The post carries a toy robot's 40 g head on a friction ball, and must stand in the body without any play.

Take the ball's centre as datum, z up. A soft cup in the head grips an 8.5 mm ball all round below its crown, and turns on it without limit; it also tilts 15° each way. The head's centre of mass is 21.8 mm above the ball. Twisting the head puts about 50 N mm on the post, nodding about 40.

Below, two body castings close on the post from front and back, meeting in the plane of its axis. They form a pocket 8.25 mm wide, 7.25 deep and 1.85 high, centred at z = −8.8, and above it a bore of 5.55 mm that runs up to about z = −6.5. Pocket sizes vary a little from casting to casting, and nobody will fit the post by hand.

It runs dry, indoors. We need 200,000 a year.

A dry ball that turns against a soft cup wants a smooth, hard-wearing plastic, so I mould the post in acetal, parted through its axis.

The stem is 5.6 mm, so the castings pinch it by 0.05. Its key is 8 × 7 × 1.6 mm and drops into the pocket with 0.25 mm to spare. Eight thin ribs on its six faces take up that room: each stands 0.05 mm past the pocket's face and is crushed as the castings close. Their ends taper, so that they enter. This absorbs the castings' variation without fitting.

An 8.5 mm ball would sink as it cools. A pin 2.1 mm across therefore cores ball and stem from the top and stops 1 mm above the key's middle. The ball's crown has a flat 0.8 mm deep, where pin and gate can sit clear of the gripping band.

The cored stem has a section modulus of 16.9 mm³, so 40 N mm stresses it by only 2.4 MPa.

The part in FreeCAD (millimetres):

```python
"""Neck post. With the head's ball on top. The castings pinch its stem and crush ribs on all six faces of its key, so that it has no play"""

import math
import FreeCAD as App
import Part
from FreeCAD import Vector

RIB_DRAFT = 0.7
PLAY = 0.25  # across a spigot, peg or key that only locates
CRUSH, CRUSH_R = 0.05, 0.4  # how far a crush rib is flattened, so that a pair is 0.1 tight, and its radius
SIDES = (1, -1)
NECK_D = 5.6
NECK_Z = 37.3
NECK_KEY, NECK_KEY_Z = (8, 7, 1.6), 28.5
BALL_D = 8.5
BALL_FLAT = 0.8
CORE_PIN_D = 2.1


def slope(degrees):
    return math.tan(math.radians(degrees))


def peg(start, end, d, draft=RIB_DRAFT):
    """A round boss or hole, d across at its start, that grows by the draft toward its end."""
    way = Vector(*end) - Vector(*start)
    return Part.makeCone(d / 2, d / 2 + way.Length * slope(draft), way.Length, Vector(*start), way)


def crush_rib(start, end):
    """A thin round rib whose ends taper, so that it enters its pocket."""
    start, end = Vector(*start), Vector(*end)
    way = end - start
    lead, length = 2 * CRUSH_R, way.Length
    way.normalize()
    body = Part.makeCylinder(CRUSH_R, length - 2 * lead, start + way * lead, way)
    return body.multiFuse([
        Part.makeCone(CRUSH_R / 4, CRUSH_R, lead, start, way),
        Part.makeCone(CRUSH_R / 4, CRUSH_R, lead, end, way * -1),
    ])


NECK_CORE = peg((0, 0, BALL_D / 2), (0, 0, NECK_KEY_Z - NECK_Z + 1), CORE_PIN_D, -RIB_DRAFT)

x, y, z = ((size + PLAY) / 2 + CRUSH - CRUSH_R for size in NECK_KEY)
across, along, foot = NECK_KEY[0] / 2 - 0.7, NECK_KEY[1] / 2 - 0.1, NECK_KEY_Z - NECK_Z

ball = Part.makeSphere(BALL_D / 2)
ball = ball.cut(Part.makeBox(2 * BALL_D, 2 * BALL_D, BALL_D, Vector(-BALL_D, -BALL_D, BALL_D / 2 - BALL_FLAT)))
stem = Part.makeCylinder(NECK_D / 2, -foot, Vector(0, 0, foot))
key = Part.makeBox(*NECK_KEY, Vector(-NECK_KEY[0] / 2, -NECK_KEY[1] / 2, foot - NECK_KEY[2] / 2))

ribs = []
for s in SIDES:
    ribs += [crush_rib((s * across, -along, foot + t * z), (s * across, along, foot + t * z)) for t in SIDES]
    ribs += [crush_rib((s * x, -along, foot), (s * x, along, foot)), crush_rib((-across, s * y, foot), (across, s * y, foot))]

post = ball.multiFuse([stem, key] + ribs).removeSplitter()
post = post.cut(NECK_CORE).removeSplitter()

result = post
Part.show(result)
```
